- Job: carries one motor controller beside the foot of a robot's arm, and ties the foot's two cross beams together.
- Beams: parallel steel tubes, 50 mm high, with 166 mm clear between them.
- Controller: 150 × 93 × 27 mm, 0.33 kg, centred between the beams. Its 2.5 mm ears take four M3 screws of 6 mm on a 142 × 73 mm pattern, from above.
- The controller stands 11 mm above the beams' undersides and must stay below their tops.
- Frame rails pass directly beneath, level with the beams' undersides.
- Along the beams there is room for 81 mm inboard and 60 mm outboard of the controller's centre; leads come up inboard.
- Outdoors; hands reach the edges in service.
- Two a year.

A flat plate does both jobs. I cut it 166 mm long, so that it fits between the beams and is welded to both; it then holds them parallel as well as carrying the controller. Across, it is 99 mm, 3 mm more than the controller on each side. That leaves over 30 mm inboard for the leads.

Weight does not set the thickness, the threads do. A 6 mm screw through a 2.5 mm ear leaves 3.5 mm, and a 4 mm plate takes all of it: seven turns of M3, with no nuts to hold underneath. The underside then stands 7 mm above the rails.

The plate is S235, laser-cut, with the four holes drilled and tapped in a jig. Tumbling breaks the cut edges before welding and powder coating. Silicone plugs keep the powder out of the four threads. A folded tray would be stiffer, but a 166 mm span under 0.33 kg does not need it.

The part in FreeCAD (millimetres):

```python
"""Controller shelf. x runs from beam to beam; z = 0 is the plate's underside, 7 mm above the beams' undersides."""

import FreeCAD as App
import Part
from FreeCAD import Vector

SHEET = 4
CONTROLLER = (150, 93, 27)
BEAM = (40, 50)
BEAM_DX = 103
SIDES = (-1, 1)


def corners_of(long, wide, z=0):
    return [Vector(a * long / 2, b * wide / 2, z) for a in SIDES for b in SIDES]


def drill(shape, places, d, deep):
    return shape.cut([Part.makeCylinder(d / 2, deep, place) for place in places])


def rounded(long, wide, corner, thick):
    plate = Part.makeBox(long, wide, thick, Vector(-long / 2, -wide / 2, 0))
    upright = [e for e in plate.Edges if e.BoundBox.ZLength > thick / 2]
    return plate.makeFillet(corner, upright)


CONTROLLER_HOLES = corners_of(CONTROLLER[0] - 8, CONTROLLER[1] - 20)

piece = rounded(2 * BEAM_DX - BEAM[0], CONTROLLER[1] + 6, 2, SHEET)
piece = drill(piece, CONTROLLER_HOLES, 3, SHEET)

result = piece
Part.show(result)
```
